- Closes the top of an air screwdriver's housing, brings air to the motor and leads the exhaust away.
- Datum: the motor's top face, 30 mm across. Air enters it through an 8 mm hole in the middle and leaves 10 mm off centre.
- Housing: 36 mm outside, with an M32 × 1 thread up to 12 mm above the datum, then a plain 32.4 mm bore to its end at 16 mm.
- Connections: a tube fitting and a silencer, both G1/4 and 16 mm across, pointing up.
- It must press the motor down so that 0.8 N m cannot turn it.
- Oiled air at 6.3 bar. The angle at which the thread tightens is not known.
- 120 a year.

Supply and exhaust must stay apart at whatever angle the thread stops. So a 12 mm nose presses round the motor's central inlet, and a ring 3 mm high around it collects the exhaust from any direction.

The cap is turned from 11SMnPb30, which threads cleanly, and blackened. Its shoulder stays 0.5 mm off the housing, so the nose always clamps the motor first. With friction of 0.15 at a 5 mm radius, 0.8 N m needs about 1.1 kN, which a fine M32 thread gives easily.

The two G1/4 ports stand 17 mm apart, which leaves 1 mm between the fittings. The inlet port is therefore off centre, and a slanted 8 mm passage joins it to the nose; a straight 7 mm hole serves the exhaust. An O-ring of 1.5 mm cord sits on a 30 mm groove in the plain bore and is squeezed to 1.2 mm. Two flats, 30 mm across, take the spanner.

CAD program (FreeCAD, mm):

```python
"""Inlet cap. The motor's top face, the datum, lies at z = 348."""

import FreeCAD as App
import Part
from FreeCAD import Vector

Z = Vector(0, 0, 1)
G14 = (13.16, 1.337)
CAP_FLATS = (30, 14)
HOUSING_D = 36
HOUSING_Z = (237, 364)
MOTOR_Z = (288, 348)
CAP_THREAD = (32, 1)
CAP_TOP = 386
CAP_PORTS = (-8.5, 8.5)
EXHAUST_X = 10
CAP_NOSE = (12, 3)
CAP_GROOVE = (30, 361, 363)


def turned(points):
    """A profile of (diameter, z), revolved about z."""
    corners = [Vector(d / 2, 0, z) for d, z in points]
    return Part.Face(Part.makePolygon(corners + corners[:1])).revolve(Vector(0, 0, 0), Z, 360)


def block(x0, x1, y0, y1, z0, z1):
    return Part.makeBox(abs(x1 - x0), abs(y1 - y0), abs(z1 - z0), Vector(min(x0, x1), min(y0, y1), min(z0, z1)))


def holes(points, way, d, depth):
    return [Part.makeCylinder(d / 2, depth, p, way) for p in points]


def tapped(points, way, size, depth):
    """Blind threads, drilled three pitches deeper. size: (diameter, pitch)."""
    d, pitch = size
    return holes(points, way, d, depth) + holes(points, way, round(d - pitch, 1), depth + 3 * pitch)


INLET_WAY = Vector(CAP_PORTS[0], 0, CAP_TOP - 10 - MOTOR_Z[1])


def make_inlet_cap():
    """Air enters the motor through the middle of the cap's nose and leaves by the ring round it, at whatever angle the thread ends."""
    d, low, seat, (nose, step), (groove, start, end) = CAP_THREAD[0], MOTOR_Z[1], HOUSING_Z[1] + 0.5, CAP_NOSE, CAP_GROOVE
    outside, slant = HOUSING_D - 0.2, Vector(INLET_WAY).normalize()
    cap = turned([(0, low), (nose, low), (nose, low + step), (d - 1.6, low + step), (d, low + step + 0.8), (d, start), (groove, start), (groove, end), (d, end), (d, seat), (outside, seat), (outside, CAP_TOP - 0.5), (outside - 1, CAP_TOP), (0, CAP_TOP)])
    cuts = tapped([Vector(x, 0, CAP_TOP) for x in CAP_PORTS], Vector(0, 0, -1), G14, 8)
    cuts += holes([Vector(0, 0, low) - slant * 2], slant, 8, INLET_WAY.Length + 2)
    cuts += holes([Vector(EXHAUST_X, 0, low)], Z, 7, CAP_TOP - low - 10)
    for s in (-1, 1):
        cuts.append(block(-12, 12, s * CAP_FLATS[0] / 2, s * 20, CAP_TOP - CAP_FLATS[1], CAP_TOP))
    for tool in cuts:
        cap = cap.cut(tool)
    return cap.removeSplitter()


result = make_inlet_cap()
Part.show(result)
```
